One axle design is to serve front and rear of a small toy car, 20,000 a year.

Datum: the car's centreline, x along the axle (mm).
- Bearings: plain 1.7 bores in plastic side walls, |x| 17.45 to 18.85.
- Hubs: pressed on both ends, bore 1.33, gripping from |x| 24.5 to a floor at 28.0.
- Rear: a gear 2.5 long, bore 1.58, fixed from x −1.3 to 1.2. A gearbox face at x −2.45 and a stop beyond the gear at x 1.35 take side load. The gearbox's bores are 1.6.
- Front: ribs with faces at x −2.5 and −1.1, hollowed to 2.3 across round the axle, take side load.
- Gear and gearbox go on over the finished ends.
- Loads: 25 N upward at each wheel, at |x| 27.8, or 41 N at one when the press is off centre, without staying bent; 50 N along the axle; 4 mN m torque.
- Indoor air, greased.

Bending decides this part. From bearing to wheel is 9.65 mm, so a 1.5 mm rod sees 25 × 9.65 / 0.331 = 730 MPa. I take bolt steel, hardened to 42 HRC and nickel-plated against rust, then baked at once, as hydrogen from the plating can crack steel this hard. The 41 N case gives nearly 1,200 MPa, about this steel's limit, and must be tested.

Cold heading gives the collar without waste. It is 3.2 mm across and 1 mm long, from x −2.3 to −1.3, and takes side load both ways, so no press fit has to. It fits between the front ribs and also stops the rear gear.

The gear's seat is upset to 1.6 mm. The ends are reduced to 1.35 mm over 4 mm. Straight knurls, drawn plain, bring these to 1.75 and 1.5 mm over their crests. The ends therefore pass through the gear's 1.58 mm bore and the gearbox without scraping, yet grip the hubs. Each tip has a 0.2 mm chamfer. At the front the gear seat stays bare.

The model, in CadQuery:

```python
"""Axle. The same in front and behind. Hardened to 42 HRC, to bear a hand's 50 N on one axle. Its knurls are drawn plain.
It is modelled along z, which is the car's x; the origin lies on the car's centreline"""

import cadquery as cq

AXLE_D = 1.5
AXLE_L = 56
AXLE_POINT = 0.2
END_D, END_L, SEAT_D, AXLE_STEP = 1.35, 4, 1.6, 0.2
COLLAR_D = 3.2
COLLAR_L = 1
WHEEL_FACE = 1.5
GEAR_HUB = 1
AXLE_GEAR_L = GEAR_HUB + WHEEL_FACE
AXLE_GEAR_X = -1.3  # the gear's end toward the car's -x
COLLAR_X = AXLE_GEAR_X - COLLAR_L


def turned(points):
    """A body of revolution about z, from (radius, height) corners."""
    return cq.Workplane("XZ").polyline(points).close().revolve(360, (0, 0, 0), (0, 1, 0))


def axle_profile(upset):
    """The axle's (radius, z) corners from end to end, with those of its upset middle."""
    r, end_r, end, neck = AXLE_D / 2, END_D / 2, AXLE_L / 2, AXLE_L / 2 - END_L
    tip = [(r, neck - AXLE_STEP), (end_r, neck), (end_r, end - AXLE_POINT), (end_r - AXLE_POINT, end), (0, end)]
    return [*((radius, -z) for radius, z in tip[::-1]), *upset, *tip]


AXLE_UPSET = [(AXLE_D / 2, COLLAR_X), (COLLAR_D / 2, COLLAR_X), (COLLAR_D / 2, AXLE_GEAR_X), (SEAT_D / 2, AXLE_GEAR_X),
              (SEAT_D / 2, AXLE_GEAR_X + AXLE_GEAR_L - 2 * AXLE_STEP), (AXLE_D / 2, AXLE_GEAR_X + AXLE_GEAR_L)]

result = turned(axle_profile(AXLE_UPSET))
```
